A shredder's pusher hangs from two arms and presses scrap against the rotor; this piece joins the arms at the bottom and backs the pressing face. From the pusher's axis, with the arms plumb, its underside lies 932 below and its front 118 before. The arms' inner faces are 1,300 apart. A steel backing about 170 high is welded to the front, and a sloping heel bar behind. Below, a plastic wiper is held by six M8 screws at a pitch of 240, 70 before the axis. The face takes up to 6 kN, and if one of the two cylinders fails the other twists the piece with 2.6 kN m. All joints are welded shut; 40 a year.

Twist calls for a closed section, and a square tube is one as bought. At 180 square it backs the whole front plate. The wall is 8.

Stress doesn't set these sizes. In bending, 6,000 × 1,300/4 over 288,000 mm³, with the tube's corners rounded, is 6.8 MPa. In twist, 2.6 kN m over 2 × 172² × 8 gives 5.5 MPa. The wall is chosen for the wiper's screws: 8 mm gives an M8 thread its full diameter in depth, so no nuts are needed inside a tube that nobody can reach.

The S355 tube is sawn to 1,300 and fits between the arms. Six holes are tapped in its underside. An 8 mm hole in the middle of the rear keeps the tube open to the air once its ends are welded shut and the screws are in.

The part in build123d (millimetres):

```python
"""Pusher beam, about the tube's middle, which lies 28 before the pusher's axis and 842 below it."""

from build123d import *

DOWN = (0, 0, -1)
RIGHT = (1, 0, 0)
BACK = (0, 1, 0)


def at(point, way):
    """The place of a screw, pin or ring: its z points along way."""
    return Plane(origin=point, x_dir=BACK if way[0] else RIGHT, z_dir=way).location


VENT = 8  # lets the air out of a hollow that is welded shut
TUBE_WALL = 8
ARM_X = 650
FACE_Y = -145
FACE_T = 12
BACKING_T = 15
PUSHER_FOOT = -932
PUSHER_SIZE = 180
PUSHER_BEAM = Pos(0, FACE_Y + FACE_T + BACKING_T + PUSHER_SIZE / 2, PUSHER_FOOT + PUSHER_SIZE / 2)
WIPER_Y = -70
WIPER_T = 12
SHIM_T = 2
SHIMS = 2
WIPER_Z = PUSHER_FOOT - SHIMS * SHIM_T - WIPER_T
WIPER_SCREWS = [at((240 * (k - 2.5), WIPER_Y, WIPER_Z), DOWN) for k in range(6)]
HIGH = (Align.CENTER, Align.CENTER, Align.MAX)
CUT = Mode.SUBTRACT


def drill(places, d, depth, start=0):
    """Holes down the z of each place, from start to depth under it."""
    with Locations(*[place * Pos(0, 0, -start) for place in places]):
        Cylinder(d / 2, depth - start, align=HIGH, mode=CUT)


def square_tube(size, half_length):
    with BuildPart() as part:
        with BuildSketch(Plane.YZ):
            RectangleRounded(size, size, 2 * TUBE_WALL)
            RectangleRounded(size - 2 * TUBE_WALL, size - 2 * TUBE_WALL, TUBE_WALL, mode=CUT)
        extrude(amount=half_length, both=True)
    return part.part


with BuildPart() as part:
    add(square_tube(PUSHER_SIZE, ARM_X))
    drill([PUSHER_BEAM.inverse() * screw for screw in WIPER_SCREWS], 8, PUSHER_FOOT - WIPER_Z + TUBE_WALL)
    drill([at((0, PUSHER_SIZE / 2, 0), BACK)], VENT, TUBE_WALL)

result = part.part
```
